- Four of these hold a sheet-metal tray above the floor plate of a desktop machine. The tray carries a fast-moving bridge.
- Floor plate to tray: 114 mm, face to face.
- Below: 3 mm plate with a countersunk hole for an M3 x 10 screw. Above: 1.5 mm sheet with a 3.4 mm hole for an M3 x 8 button-head screw. Both holes lie on the pillar's axis.
- The tray is flat only to 4.5 mm from that axis on one side, where a bend begins. Other parts keep 7 mm away from the axis.
- Load on each: about 4 N down, and 6.5 N sideways at the top when the bridge brakes. The top should give less than 0.1 mm.
- Indoors, dry. 16,000 a year.

Sideways stiffness sets the diameter. With both ends held square, an aluminium bar of 8 mm gives 6.5 x 114³ / (12 x 69,000 x 201) = 0.06 mm at the top. A 6 mm bar would give 0.18 mm, which is too much. Going thicker gains little seat, because the tray's flat ends 4.5 mm from the axis.

Bright 8 mm bar needs no turning on its outside. It is faced to 114 mm, so that four pillars hold the tray level, and tapped M3 at both ends. The threads are 9 mm deep; the screws reach in 7 mm below and 6.5 mm above, so neither bottoms. Both rims have a 0.4 mm chamfer. The ends are alike, so it can't be fitted upside down.

The part in OpenSCAD (millimetres):

```openscad
// Pillar.

$fn = 96;

FOOT_H = 10;
RISER_H = 55;
ROD_EDGE = 0.4;
BASE_Z = FOOT_H + RISER_H;
BASE_T = 3;
DECK = BASE_Z + BASE_T;
PILLAR_D = 8;
PILLAR_TAP = 9;
BAND = 182;
TRAY_Z = BAND;
THREAD_PITCH = 0.5;  // M3
eps = 0.01;

// How deep the tap drill goes for a thread of that depth.
function drill_depth(depth) = depth + 3 * THREAD_PITCH;

// A blind thread that goes down from z = 0, with its tap drill's hole and point.
module tapped_hole(d, depth) {
    core = (d - THREAD_PITCH) / 2;
    deep = drill_depth(depth);
    rotate_extrude()
        polygon([
            [0, eps], [d / 2, eps], [d / 2, -depth],
            [core, -depth], [core, -deep], [0, -deep - 0.6 * core]
        ]);
}

// A cylinder up from z = 0 with both its edges chamfered.
module chamfered_rod(d, length, edge) {
    r = d / 2;
    rotate_extrude()
        polygon([
            [0, 0], [r - edge, 0], [r, edge],
            [r, length - edge], [r - edge, length], [0, length]
        ]);
}

d = PILLAR_D;
length = TRAY_Z - DECK;
thread = 3;
depth = PILLAR_TAP;

difference() {
    chamfered_rod(d, length, ROD_EDGE);
    mirror([0, 0, 1]) tapped_hole(thread, depth);
    translate([0, 0, length]) tapped_hole(thread, depth);
}
```
